A depth camera hangs under a bracket at the front of a farm robot. This small piece joins the two.
- The camera's back and the bracket's back lie in one plane, and the piece goes on from behind.
- Camera: 90 × 25 × 25 mm, 72 g, with two M3 threads 45 mm apart on its long axis. They are only 3.5 mm deep.
- Bracket: two M3 threads 20 mm apart, 7 mm deep, 21 mm above the camera's axis. Its lower edge is 14 mm above that axis.
- The picture must not shake on rough ground, and the camera's cord may tug.
- Ordinary screw lengths only. It works outdoors, and ten are made a year.

Both backs lie in one plane, so a flat plate is enough and nothing has to be bent to an angle.

Its thickness follows from the screws. With 5 mm of plate, an M3 × 8 enters the camera by 3 mm and cannot bottom in its 3.5 mm thread. An M3 × 10 enters the bracket by 5 mm of its 7. At that thickness 6061 is also far stiffer than 72 g of camera needs, so the picture stays steady.

The outline wraps the four holes with 6 mm of radius each: wide at the camera, narrow at the bracket. The holes are 3.4 mm, for M3. The laser cuts the outline, and the holes are drilled in a jig so that both pairs stay square to each other.

CAD program (build123d, mm):

```python
"""Camera plate."""

import math
from build123d import *

sin = lambda degrees: math.sin(math.radians(degrees))
cos = lambda degrees: math.cos(math.radians(degrees))
Z = Vector(0, 0, 1)
CLEAR = {3: 3.4, 4: 4.5, 5: 5.5, 6: 6.6, 8: 9, 10: 11, 16: 17}
CAMERA_SCREWS = 45
CAMERA_PLATE_T = 5
CAMERA_PLATE_R = 6
PLATE_SCREWS = 20
PLATE_RISE = 21
CAMERA_PLATE_HOLES = [(-CAMERA_SCREWS / 2, 0), (CAMERA_SCREWS / 2, 0), (PLATE_SCREWS / 2, PLATE_RISE), (-PLATE_SCREWS / 2, PLATE_RISE)]


def wrapped(circles):
    """The outline that wraps circles (x, y, radius), listed anticlockwise."""
    def tangent(a, b):
        angle = math.degrees(math.atan2(b[1] - a[1], b[0] - a[0]) - math.acos((a[2] - b[2]) / math.dist(a[:2], b[:2])))
        return [(c[0] + c[2] * cos(angle), c[1] + c[2] * sin(angle)) for c in (a, b)]

    runs = [tangent(a, b) for a, b in zip(circles, circles[1:] + circles[:1])]
    with BuildSketch() as sketch:
        with BuildLine():
            for before, run, circle in zip(runs[-1:] + runs, runs, circles):
                RadiusArc(before[1], run[0], -circle[2])
                Line(*run)
        make_face()
    return sketch.sketch


def pierce(places, d, depth):
    """Holes that reach depth to both sides of each place."""
    with Locations(*places):
        Cylinder(d / 2, 2 * depth, mode=Mode.SUBTRACT)


with BuildPart() as piece:
    extrude(wrapped([(*xy, CAMERA_PLATE_R) for xy in CAMERA_PLATE_HOLES]), CAMERA_PLATE_T, dir=Z)
    pierce(CAMERA_PLATE_HOLES, CLEAR[3], CAMERA_PLATE_T)

result = piece.part
```
